- Front end of a 60 mm servo motor: bolts to the machine, and holds the front bearing and oil seal. 30,000 a year.
- Positions run rearward from the mounting face.
- Machine: bore 50 H7 for a pilot 3 high; four M5 on a 70 circle, on the diagonals. Frame 60 square, corners inside an 80 circle.
- Oil seal 25 x 4, front at -1.7.
- Bearing 32 x 9, front at 4. A spring plate behind clamps it with three M2.5 screws at radius 19.5, 120° apart, one at the top; the bearing stands 0.2 proud.
- A circlip turns between 3 and 4, sweeping 21.5 across.
- Motor body: face at 5.5, bore 51 H7, O-ring 53 x 1; four M3 x 8 cap screws from the front at ±26.3 across, ±16 up, heads below the mounting face.
- Loads: 317 N radial and 50 N axial at the bearing, 5 N m.

The flange joins four concentric fits, so pilot, seal bore, bearing seat and rear spigot are turned on one A380 die casting, with 0.5 mm of stock at the seats. At 30,000 a year the die pays, and it also forms the open counterbores.

The plate is 5.5 mm thick. The counterbores are 3.5 deep, so a 3 mm M3 head lies 0.5 below the mounting face, on 2 mm of metal. The 5 N m puts only about 41 N on each screw (5 / (4 × 0.0308)).

The bearing sits in a hub 37 across, with 2.5 mm of wall round the 32 seat. The hub ends at 12.8, so the bearing stands 0.2 proud for the spring plate. The throat in front of it is 23.5, which clears the circlip by 1 mm all round and leaves a shoulder for the bearing.

Between hub and rim the casting is cored out from behind, so there is no thick lump to shrink. Three ribs tie the M2.5 bosses to the rim.

The model, in CadQuery:

```python
"""Front flange."""

import math
import cadquery as cq

FRAME, FRAME_CORNER_D, FLANGE_T, FLANGE_CHAMFER = 60, 80, 5.5, 1
PILOT_D, PILOT_H = 50, 3
BOLT_CIRCLE, BOLT_HOLE, BOLT_SINK = 70, 5.5, 5.9
TIE_X, TIE_Y = 26.3, 16  # the four M3 screws to the motor body
TIE_SEAT_AT, TIE_POCKET_R, TIE_POCKET_DRAFT = 3.5, 3.2, 11
SEAL_D, SEAL_W, SEAL_AT = 25, 4, -1.7
FLANGE_THROAT_D, FLANGE_HUB_D, FLANGE_RIM_D, FLANGE_FLOOR_AT = 23.5, 37, 46.4, 0.5
SPIGOT_D, SPIGOT_H, SPIGOT_PLAY = 51, 2.5, 0.03
STOCK, LEAD_IN = 0.5, 0.4  # machining stock on die castings; chamfer at seats
FRONT_BEARING, FRONT_BEARING_AT = (15, 32, 9, 20.4), 4
KEEPER_R = 19.5
KEEPER_EAR_R = 3.4
KEEPER_NIP = 0.2
KEEPER_AT = FRONT_BEARING_AT + FRONT_BEARING[2]
KEEPER_TAP, KEEPER_DRILL = 6, 8
CLEAR = {2: 2.4, 2.5: 2.9, 3: 3.4}  # ISO 273 medium
CORE_DRILL = {2: 1.6, 2.5: 2.05, 3: 2.5, 4: 3.3}


def polar(radius, angle):
    return radius * math.cos(math.radians(angle)), radius * math.sin(math.radians(angle))


def corners(length, width, shift=0):
    return [(shift + a * length / 2, b * width / 2) for a, b in ((1, 1), (-1, 1), (-1, -1), (1, -1))]


def lean(height, degrees):
    return height * math.tan(math.radians(degrees))


TIES = corners(2 * TIE_X, 2 * TIE_Y)
BOLTS = [polar(BOLT_CIRCLE / 2, 45 + 90 * k) for k in range(4)]
KEEPER_SCREWS = [polar(KEEPER_R, 90 + 120 * k) for k in range(3)]


def turned(*points):
    """A round piece, from the (radius, z) points of half its section."""
    return cq.Workplane("XZ").polyline(points).close().revolve(360, (0, 0, 0), (0, 1, 0))


def tapped_hole(d, tapped, drilled):
    """The room of a blind tapped hole, from z = 0 downward."""
    core = CORE_DRILL[d] / 2
    return turned((0, 0), (d / 2, 0), (d / 2, -tapped), (core, -tapped), (core, -drilled), (0, -drilled - lean(core, 20)))


def hub_outline(grow):
    """The bearing hub with its three screw bosses, grown outward by the draft."""
    radius = FLANGE_HUB_D / 2 + grow
    return (
        cq.Sketch()
        .circle(radius)
        .parray(KEEPER_R, 90, 360, 3)
        .circle(KEEPER_EAR_R - 0.6 + grow)
        .reset()
        .clean()
        .vertices()
        .filter(lambda v: abs(math.hypot(v.X, v.Y) - radius) < 0.01 and abs(v.Y) > 0.01)
        .fillet(1 - grow)
        .reset()
    )


def flange_casting():
    hub_end = KEEPER_AT - KEEPER_NIP + STOCK
    back = FLANGE_T + STOCK
    side_draft = lean(back - FLANGE_CHAMFER, 1.5)
    corner_r = FRAME_CORNER_D / 2

    casting = cq.Workplane("XY", origin=(0, 0, back)).rect(FRAME, FRAME).extrude(-(back - FLANGE_CHAMFER), taper=1.5)
    casting = casting.union(
        cq.Workplane("XY", origin=(0, 0, FLANGE_CHAMFER))
        .rect(FRAME - 2 * side_draft, FRAME - 2 * side_draft)
        .extrude(-(FLANGE_CHAMFER + STOCK), taper=40)
    )
    casting = casting.intersect(
        turned(
            (0, back),
            (corner_r, back),
            (corner_r - side_draft, FLANGE_CHAMFER),
            (corner_r - side_draft - lean(FLANGE_CHAMFER + STOCK, 40), -STOCK),
            (0, -STOCK),
        )
    )
    pilot, spigot, rim = PILOT_D / 2 + STOCK, SPIGOT_D / 2 + STOCK, FLANGE_T + SPIGOT_H + STOCK
    casting = casting.union(
        turned((0, -PILOT_H - STOCK), (pilot, -PILOT_H - STOCK), (pilot + 0.2, 0), (spigot + 0.2, FLANGE_T), (spigot, rim), (0, rim))
    )

    # cored from behind, between rim and bearing hub
    core = turned((0, FLANGE_FLOOR_AT), (FLANGE_RIM_D / 2 - 0.4, FLANGE_FLOOR_AT), (FLANGE_RIM_D / 2, rim), (0, rim))
    casting = casting.cut(core.faces("<Z").edges().fillet(1))

    hub_height = hub_end - FLANGE_FLOOR_AT
    hub = (
        cq.Workplane("XY", origin=(0, 0, FLANGE_FLOOR_AT))
        .placeSketch(hub_outline(lean(hub_height, 2)), hub_outline(0).moved(cq.Location((0, 0, hub_height))))
        .loft(ruled=True)
    )
    # ribs that tie the screw bosses to the rim
    ribs = (
        cq.Workplane("XY", origin=(0, 0, FLANGE_FLOOR_AT))
        .polarArray(FLANGE_RIM_D / 2 - 0.4, 90, 360, 3)
        .rect(3, 4.4)
        .extrude(FLANGE_T - FLANGE_FLOOR_AT, taper=3)
    )
    casting = casting.union(hub).union(ribs)

    throat, seat = FLANGE_THROAT_D / 2 - STOCK, FRONT_BEARING[1] / 2 - STOCK
    casting = casting.cut(
        turned(
            (0, -PILOT_H - STOCK),
            (throat + 0.6, -PILOT_H - STOCK),
            (throat, FRONT_BEARING_AT + STOCK),
            (seat - 0.4, FRONT_BEARING_AT + STOCK),
            (seat, hub_end),
            (0, hub_end),
        )
    )

    # open-sided counterbores
    pockets = (
        cq.Workplane("XY", origin=(0, 0, TIE_SEAT_AT))
        .pushPoints([(math.copysign(TIE_X + TIE_POCKET_R, x), y) for x, y in TIES])
        .slot2D(4 * TIE_POCKET_R, 2 * TIE_POCKET_R)
        .extrude(-(TIE_SEAT_AT + STOCK), taper=-TIE_POCKET_DRAFT)
    )
    return casting.cut(pockets)


FLANGE_FRONT = [(SEAL_D / 2 + 0.5, -PILOT_H), (PILOT_D / 2 - 0.5, -PILOT_H), (PILOT_D / 2, 0.5 - PILOT_H), (PILOT_D / 2, 0), (FRAME_CORNER_D / 2 + 1, 0)]
FLANGE_SEAL_BORE = [(SEAL_D / 2 + 0.5, -PILOT_H), (SEAL_D / 2, 0.8 - PILOT_H), (SEAL_D / 2, SEAL_AT + SEAL_W), (FLANGE_THROAT_D / 2, SEAL_AT + SEAL_W), (FLANGE_THROAT_D / 2, FRONT_BEARING_AT)]
HUB_END_AT, SPIGOT_END_AT, SPIGOT_R = KEEPER_AT - KEEPER_NIP, FLANGE_T + SPIGOT_H, (SPIGOT_D - SPIGOT_PLAY) / 2
FLANGE_SEAT = [(FRONT_BEARING[1] / 2 + LEAD_IN, HUB_END_AT), (FRONT_BEARING[1] / 2, HUB_END_AT - LEAD_IN), (FRONT_BEARING[1] / 2, FRONT_BEARING_AT), (FLANGE_THROAT_D / 2, FRONT_BEARING_AT)]
FLANGE_BACK = [(FLANGE_RIM_D / 2 - 0.3, SPIGOT_END_AT), (SPIGOT_R - LEAD_IN, SPIGOT_END_AT), (SPIGOT_R, SPIGOT_END_AT - LEAD_IN), (SPIGOT_R, FLANGE_T), (FRAME_CORNER_D / 2 + 1, FLANGE_T)]

flange = flange_casting().intersect(
    turned(*FLANGE_FRONT[::-1], *FLANGE_SEAL_BORE[1:], *FLANGE_SEAT[-2::-1], (FLANGE_BACK[0][0], HUB_END_AT), *FLANGE_BACK)
)

front = cq.Workplane(cq.Plane(origin=(0, 0, 0), xDir=(1, 0, 0), normal=(0, 0, -1)))
flange = flange.copyWorkplane(front).pushPoints(BOLTS).cskHole(BOLT_HOLE, BOLT_SINK, 90, FLANGE_T + 1)
flange = flange.copyWorkplane(front).pushPoints(TIES).hole(CLEAR[3], FLANGE_T + 1)

keeper_hole = tapped_hole(2.5, KEEPER_TAP, KEEPER_DRILL)
for x, y in KEEPER_SCREWS:
    flange = flange.cut(keeper_hole.translate((x, y, HUB_END_AT)))

result = flange
```
